In a telescopic fork, a chain pulley turns on its own bearing between two steel walls. Design the fixed pin that carries it.

Positions are from the midplane between the walls.
- Walls: 10 mm thick, from 31 to 41 mm on each side, with reamed 20 mm holes.
- Pulley bearing: 20 mm bore, 18 mm wide, centred at 22 mm to one side.
- A sleeve fills the rest of the space and grips the pin with an M6 set screw.
- Sliding rails pass 1 mm outside both walls. Nothing may reach them.
- Worst load: 8 kN across the pin at the pulley, when the fork jams.
- The pin goes in sideways by hand. 160 a year.

The rails leave only 1 mm outside the walls, so a head, a nut or a circlip is out. I use a plain pin and let the sleeve's set screw hold it.

It is 81 mm long, against 82 mm over the walls, so each end sits 0.5 mm inside. The diameter is 19.97 mm, a sliding fit in the reamed holes and the bearing.

The pulley sits close to one wall, which keeps bending low. Between the wall centres, 72 mm apart, the moment is 8,000 × 14 × 58 / 72 = 90 N m, and the stress is 90,000 / 785 = 115 MPa. The near wall takes 6.4 kN on 9 mm of pin, less the chamfer, or 36 MPa.

I turn it from 42CrMo4, which leaves a wide margin for shock from the chain, and blacken it. The end chamfers are 0.5 mm.

The part in build123d (millimetres):

```python
"""Pulley pin. It lies along z with one end on z = 0, so the midplane between the walls is at z = 40.5."""

import math
from build123d import *

CHAIN_PULLEY = (20, 92, 18)
CLIP = {25: (23.9, 1.3, 1.2), 45: (42.5, 1.85, 1.75), 52: (55, 2.15, 2), 62: (65, 2.15, 2), 85: (88.5, 3.15, 3)}
WALL_U = 41
TURNED = {}


def outline(points, plane=Plane.XY):
    """A sketch of one polygon, whichever way round its corners run."""
    points = list(points)
    if sum(a[0] * b[1] - a[1] * b[0] for a, b in zip(points, points[1:] + points[:1])) < 0:
        points.reverse()
    with BuildSketch(plane) as sketch:
        Polygon(*points, align=None)
    return sketch.sketch


def stepped(steps, edge, inward):
    """The (r, z) line along steps of (diameter, length), with a chamfer on each outer corner."""
    line, z, way = [], 0, -1 if inward else 1
    for k, (d, length) in enumerate(steps):
        r, top = d / 2, z + length
        starts = k == 0 or way * (d - steps[k - 1][0]) > 2 * edge
        ends = k == len(steps) - 1 or way * (d - steps[k + 1][0]) > 2 * edge
        line += [(r - way * edge, z), (r, z + edge)] if starts else [(r, z)]
        line += [(r, top - edge), (r - way * edge, top)] if ends else [(r, top)]
        z = top
    return line


def turn(piece, outside, inside=(), grooves=(), edge=0.5):
    """Revolves steps of (diameter, length) from z = 0 up. grooves: (seat diameter, z of the lower flank) for circlips."""
    outer = stepped(outside, edge, False)
    inner = stepped(inside, min(edge, 1), True) if inside else [(0, 0), (0, outer[-1][1])]
    TURNED[piece] = {"outer": outer, "inner": inner if inside else [], "grooves": grooves}
    revolve(outline(outer + inner[::-1], Plane.XZ), Axis.Z)
    for seat, z in grooves:
        bottom, width, _ = CLIP[seat]
        mouth = seat + math.copysign(1, seat - bottom)
        revolve(outline([(bottom / 2, z), (mouth / 2, z), (mouth / 2, z + width), (bottom / 2, z + width)], Plane.XZ), Axis.Z, mode=Mode.SUBTRACT)


PULLEY_PIN_L = 2 * WALL_U - 1  # it ends inside the walls, clear of the sliding rails

with BuildPart() as pin:
    turn("pulley_pin", [(CHAIN_PULLEY[0] - 0.03, PULLEY_PIN_L)])

result = pin.part
```
